On an industrial robot, a cable bundle crosses the top of a turning iron table close to its edge. Tins and boots can knock it there. This part screens it.

- Datum: midway between two M6 threads, 50 mm apart on a level line and 12 mm deep, in the table's side face. That face leans 2° from vertical, outward toward the top.
- The table's top is 30 mm above the datum.
- A clip holds the bundle 110 mm along the edge from the datum. There it is 48 mm across, its top is about 85 mm above the datum, and its near side only about 15 mm inboard of the side face. Over the length to be screened it is thinner, no higher, and at least 40 mm inboard.
- Screen it from the side to at least 105 mm above the datum, over a length of 120 mm, and turn away what drops along the edge.
- A push of 200 N at the top must not leave it bent.
- Nothing sharp may face the cables.
- 3,000 a year, indoors.

The job is a small upright screen held at its foot, so one piece of 3 mm S235 sheet will do, laser-cut and folded once.

The face tapers from 170 mm at the foot to 130 mm at the top. Two 6.6 mm holes take the M6 screws. With 200 N at the top, about 118 mm above the screws, the bending moment is 23.6 N m. The section through the holes is 150 mm wide net, so W = 150 × 3² / 6 = 225 mm³ and the stress is 105 MPa, well under the steel's 235 MPa.

The top edge is folded inward on a 4 mm radius, 122 mm above the screws. This lip reaches about 30 mm over the table. It sheds what falls along the edge, stiffens the long free side, and turns a smooth bend toward anyone who leans on it. It stays above the bundle and short of it. The lower corners are rounded 8 mm, and the blank is tumbled before painting, so no burr is left near the cables. The lip's two free corners point toward the cables and would face them as sharp points if left square, so they are rounded 8 mm as well.

The part in build123d (millimetres):

```python
"""Cable guard. The origin is the brief's datum: z = 0 lies on the table's side face, z points away from the table, and y points down."""

from collections import namedtuple
from build123d import *

LEAD = 0.5  # lead-in chamfer of bores, spigots and shaft ends
SLOT_RUN = 2
PITCH = {4: 0.7, 6: 1, 8: 1.25, 10: 1.5, 12: 1.75, 16: 2, 20: 2.5, 24: 3}
PLUG_PITCH, PLUG_THREAD = 1, 11  # ports for DIN 906 M10 x 1
SHEET, PLATE = 3, 6  # covers; brackets, and whatever is tapped
Bore = namedtuple("Bore", "plane d depth lead", defaults=[LEAD])
Drilled = namedtuple("Drilled", "plane points d depth")
Reamed = namedtuple("Reamed", "plane points d depth")
Tapped = namedtuple("Tapped", "plane points d depth")
Sunk = namedtuple("Sunk", "plane points d depth")
Grooved = namedtuple("Grooved", "plane points d depth")
Slotted = namedtuple("Slotted", "plane d depth lead", defaults=[LEAD])  # for a dowel, along the plane's x
Port = namedtuple("Port", "plane points depth d", defaults=[10])  # a grease way, tapped for its plug


def drill_depth(hole):
    return hole.depth + 2 * PITCH[hole.d]


def outline(points):
    """A polygon; a third number rounds that corner."""
    with BuildSketch() as shape:
        with BuildLine():
            Polyline(*[p[:2] for p in points], close=True)
        make_face()
        for u, v, radius in (p for p in points if any(p[2:])):
            fillet(shape.vertices().sort_by_distance((u, v, 0))[0], radius)
    return shape.sketch


def spun(points, plane=Plane.XY):
    """An outline of (radius, height) revolved about a plane's z."""
    with BuildPart() as solid:
        revolve(Plane.XZ * outline(points), Axis.Z)
    return plane * solid.part


def cutters(cut):
    """The metal that one machined feature takes away."""
    r = cut.d / 2
    if isinstance(cut, Bore):
        mouth = [(r + cut.lead, 0), (r, -cut.lead)] if cut.lead else [(r, 0)]
        return [spun([(0, 0), *mouth, (r, -cut.depth), (0, -cut.depth)], cut.plane)]
    if isinstance(cut, Slotted):
        with BuildPart() as slot:
            for width, depth, taper in ((cut.d, cut.depth, 0), (cut.d + 2 * cut.lead, cut.lead, 45)):
                with BuildSketch(cut.plane.reverse()):
                    SlotCenterToCenter(SLOT_RUN, width)
                extrude(amount=depth, taper=taper)
        return [slot.part]
    if isinstance(cut, (Tapped, Port)):
        pitch, thread, deep = (PITCH[cut.d], cut.depth, drill_depth(cut)) if isinstance(cut, Tapped) else (PLUG_PITCH, PLUG_THREAD, cut.depth)
        core = r - pitch / 2
        floor = [(r, -thread), (core, -thread), (core, -deep), (0, -deep - 0.6 * core)]
    else:
        floor = [(r, -cut.depth), (0, -cut.depth - (0 if isinstance(cut, (Sunk, Grooved)) else 0.6 * r))]
    tool = spun([(0, 0), (r, 0), *floor])
    return [cut.plane * Pos(u, v) * tool for u, v in cut.points]


def machine(cuts):
    """Takes the features out of the part that is being built."""
    for kind in (Bore, Grooved, Slotted, Sunk, Drilled, Reamed, Tapped, Port):
        if tools := [tool for cut in cuts if isinstance(cut, kind) for tool in cutters(cut)]:
            add(tools, mode=Mode.SUBTRACT)


GUARD_BOLTS = [(-25, 0), (25, 0)]
Sheet = namedtuple("Sheet", "face holes windows flanges threads gauge", defaults=[(), (), (), SHEET])
Flange = namedtuple("Flange", "start end length way")  # the face lies left of start to end; way 1 folds up
BEND_R = {SHEET: 4, PLATE: 6}
CABLE_GUARD = Sheet([(85, 22, 8), (-85, 22, 8), (-65, -115), (65, -115)], [(GUARD_BOLTS, 6.6)], flanges=[Flange((-65, -115), (65, -115), 30, -1)])


def folded(flange, gauge):
    """The bend and the straight leg that stand on one edge of the face."""
    start, run = Vector(*flange.start, gauge / 2), Vector(*flange.end) - Vector(*flange.start)
    middle = BEND_R[gauge] + gauge / 2
    with BuildPart() as leg:
        with BuildSketch(Plane(start, x_dir=(run.Y, -run.X, 0), z_dir=-run * flange.way)):
            with Locations((0, middle)):
                Circle(BEND_R[gauge] + gauge)
                Circle(BEND_R[gauge], mode=Mode.SUBTRACT)
                Rectangle(2 * middle, 2 * middle, align=(Align.MIN, Align.MAX), mode=Mode.INTERSECT)
            with Locations((middle, middle)):
                Rectangle(gauge, flange.length, align=(Align.CENTER, Align.MIN))
        extrude(amount=run.length, dir=run.normalized())
    return leg.part


sizes = CABLE_GUARD

with BuildPart() as sheet:
    with BuildSketch():
        add(outline(sizes.face)) if isinstance(sizes.face, list) else Circle(sizes.face / 2)
        for points, d in sizes.holes:
            with Locations(*points):
                Circle(d / 2, mode=Mode.SUBTRACT)
        for points in sizes.windows:
            add(outline(points), mode=Mode.SUBTRACT)
    extrude(amount=sizes.gauge, dir=(0, 0, 1))
    for flange in sizes.flanges:
        add(folded(flange, sizes.gauge))
    fillet(sheet.edges().filter_by(Axis.Y).group_by(Axis.Z)[0], 8)  # the lip's free corners, which point toward the cables
    machine(sizes.threads)

result = sheet.part
```
